- Shuts the underside of a robot arm's base and holds the connector and air fitting that feed the arm.
- Datum: the arm's vertical axis.
- Base: a round recess, 192 mm across and 7 mm deep, with a 158 mm opening inside it and six M4 threads on a 174 mm circle, the first at 30°.
- The base stands on a flat plate with a 110 mm hole. Nothing outside that hole may stand below the base.
- Connector: 430 g, 56 mm body at the datum. Its 66 mm square flange goes underneath, with M4 screws at (±27, ±27). A 26 mm cable hangs from it.
- Air fitting: M10 x 1 stud at (43, -12), nut face underneath.
- Must keep water out.
- 40 off yearly.

Everything here is screwed on from below, and once the arm is closed nobody can hold a nut inside. So the plate itself carries the threads, and I choose steel rather than aluminium for them. 4 mm of S235 gives 5.7 turns of M4 and 4 of M10 x 1.

The disc is 190 mm across, 1 mm clear of the recess all round. It lies against the recess floor, so 3 mm stays free beneath it. An M4 button head is 2.2 mm high and stays above the plate that the base stands on.

The middle hole is 56.6 mm, 0.3 mm clear round the connector. Six 4.5 mm holes match the base's threads.

The blank is laser cut and then tapped. It gets 8 µm of zinc, thin enough to leave the threads usable. Sealant under the rim and behind the connector's flange keeps water out of those two joints. The M10 x 1 thread and the connector's four M4 threads go right through the plate and would leak too, so the air fitting and those four screws go in with thread sealant.

CAD program (build123d, mm):

```python
"""Floor plate."""

import math
from typing import NamedTuple
from build123d import *

PITCH = {3: 0.5, 4: 0.7, 5: 0.8, 6: 1, 8: 1.25, 10: 1.5, 12: 1.75, 16: 2, 20: 2.5}
CORE = {3: 2.5, 4: 3.3, 5: 4.2, 6: 5, 8: 6.8, 10: 8.5, 12: 10.2, 16: 14, 20: 17.5}
CLEAR = {3: 3.4, 4: 4.5, 5: 5.5, 6: 6.6, 8: 9, 10: 11, 12: 13.5, 16: 17.5}
FLOOR_D = 190
FLOOR_T = 4
FLOOR_PCD = 174
HARNESS_PLUG_D = 56
HARNESS_PLUG_SCREWS = 27
UNION_AT = (43, -12)


class Holes(NamedTuple):
    """Like holes that go down from the level z. kind: drill, tap, ream, or sink (flat bottom)."""
    kind: str
    d: float
    spots: list
    z: float
    depth: float
    through: bool = False
    fine: float = 0  # the pitch, if it isn't coarse

    pitch = property(lambda h: h.fine or PITCH.get(h.d, 0))
    core = property(lambda h: round(h.d - h.fine, 1) if h.fine else CORE[h.d])
    drilled = property(lambda h: h.depth + 3 * h.pitch * (h.kind == "tap" and not h.through))


def circle_of(count, pcd, start=0.0):
    return [(pcd / 2 * math.cos(a), pcd / 2 * math.sin(a)) for a in (math.radians(start + 360 * k / count) for k in range(count))]


def corners(x, y):
    return [(x, y), (-x, y), (-x, -y), (x, -y)]


def bore(holes, plane=Plane.XY):
    """Cuts the holes into the part being built."""
    tools = []
    for h in holes:
        steps = [(h.d / 2, h.z + 0.5), (h.d / 2, h.z - h.depth)]
        if h.drilled > h.depth:
            steps += [(h.core / 2, h.z - h.depth), (h.core / 2, h.z - h.drilled)]
        pin = turned([(0, steps[0][1]), *steps, (0, steps[-1][1])])
        tools.append([plane * Pos(x, y) * pin for x, y in h.spots])
    for like in tools:
        add(like, mode=Mode.SUBTRACT)


def broken(profile):
    """The points (radius, z) of a half section, in which a third number is the chamfer at that corner."""
    points = []
    for k, p in enumerate(profile):
        here = Vector(*p[:2])
        ways = [(Vector(*q[:2]) - here).normalized() for q in (profile[k - 1], profile[(k + 1) % len(profile)])]
        points += [tuple(here + way * p[2])[:2] for way in ways] if len(p) > 2 else [p]
    return points


def half_section(profile):
    return Face(Wire.make_polygon([(r, 0, z) for r, z in broken(profile)]))


def turned(profile):
    return Solid.revolve(half_section(profile), 360, Axis.Z)


FLOOR_SPOTS = circle_of(6, FLOOR_PCD, 30)
HARNESS_PLUG_SPOTS = corners(HARNESS_PLUG_SCREWS, HARNESS_PLUG_SCREWS)


def floor_threads():
    return [Holes("tap", 4, HARNESS_PLUG_SPOTS, FLOOR_T, FLOOR_T, True), Holes("tap", 10, [UNION_AT], FLOOR_T, FLOOR_T, True, 1)]


with BuildPart() as plate:
    with BuildSketch():
        Circle(FLOOR_D / 2)
        Circle(HARNESS_PLUG_D / 2 + 0.3, mode=Mode.SUBTRACT)
        with Locations(*FLOOR_SPOTS):
            Circle(CLEAR[4] / 2, mode=Mode.SUBTRACT)
    extrude(amount=FLOOR_T)
    bore(floor_threads())

result = plate.part
```
